On a light-coloured control panel, three small lamps must stand out clearly above their keys. They are light pipes 3 mm across, whose domes begin 1 mm in front of an upright face 11 mm high; their centres lie 5.5 mm above the face's lower edge, and 14.6, 26.4 and 47.5 mm from the panel's right end. Design the piece they show through, ten a year. An M2 thread on the same line, 4.5 mm from the right end, is there to hold it, and a speed scale needs the face free from 78 mm onward. It sees only fingers and dusting, in a dry room.

Dark acrylic, 1 mm thick, brings the surface level with the foot of each dome, so that only the domes and the head of the screw stand out of it. Against the light panel the dark strip gives the lamps their contrast.

The strip is 62 mm long. It starts at the panel's right end, runs 14.5 mm past the last lamp and stops 16 mm before the scale. At 10 mm high it leaves a margin of 0.5 mm above and below on the 11 mm face, so a small error in placing does not make it overhang.

The lamp holes are 3.3 mm, which lets the 3 mm pipes through without forcing the thin sheet. The screw hole is 2.4 mm for M2. The screw holds only the right end; the other, 57.5 mm away, would lift under a duster, so adhesive transfer tape 0.05 mm thick behind the strip holds down the rest. A laser cuts outline and holes in one pass and needs no tool, which suits ten a year.

CAD program (FreeCAD, mm):

```python
"""Right lamp strip, seen from the front: x runs right from its left end, so the panel's right end is at x = 62;
z = 0 is the line of the lamps, and the back lies at y = 0. BOX_L is the panel's length; KEY_X and STRIP_SCREW_X count from the panel's left end."""

import FreeCAD as App
import Part
from FreeCAD import Vector

CLEAR = {2: 2.4, 2.5: 2.9, 3: 3.4, 4: 4.5, 5: 5.5, 6: 6.6}
BOX_L = 169
KEY_WINDOWS = (20.5, 47.5, 121.5, 148.5)
KEY_X = (*KEY_WINDOWS[:3], KEY_WINDOWS[3] - 5.9, KEY_WINDOWS[3] + 5.9)
LAMP_D = 3
STRIP_L, STRIP_H, STRIP_T = (65, 62), 10, 1
STRIP_SCREW_X = (4.5, BOX_L - 4.5)

x0 = BOX_L - STRIP_L[1]
length = STRIP_L[1]

strip = Part.makeBox(length, STRIP_T, STRIP_H, Vector(0, -STRIP_T, -STRIP_H / 2))
for places, d in ((KEY_X, LAMP_D + 0.3), (STRIP_SCREW_X, CLEAR[2])):
    for x in places:
        if x0 < x < x0 + length:
            strip = strip.cut(Part.makeCylinder(d / 2, STRIP_T, Vector(x - x0, -STRIP_T, 0), Vector(0, 1, 0)))

result = strip
Part.show(result)
```
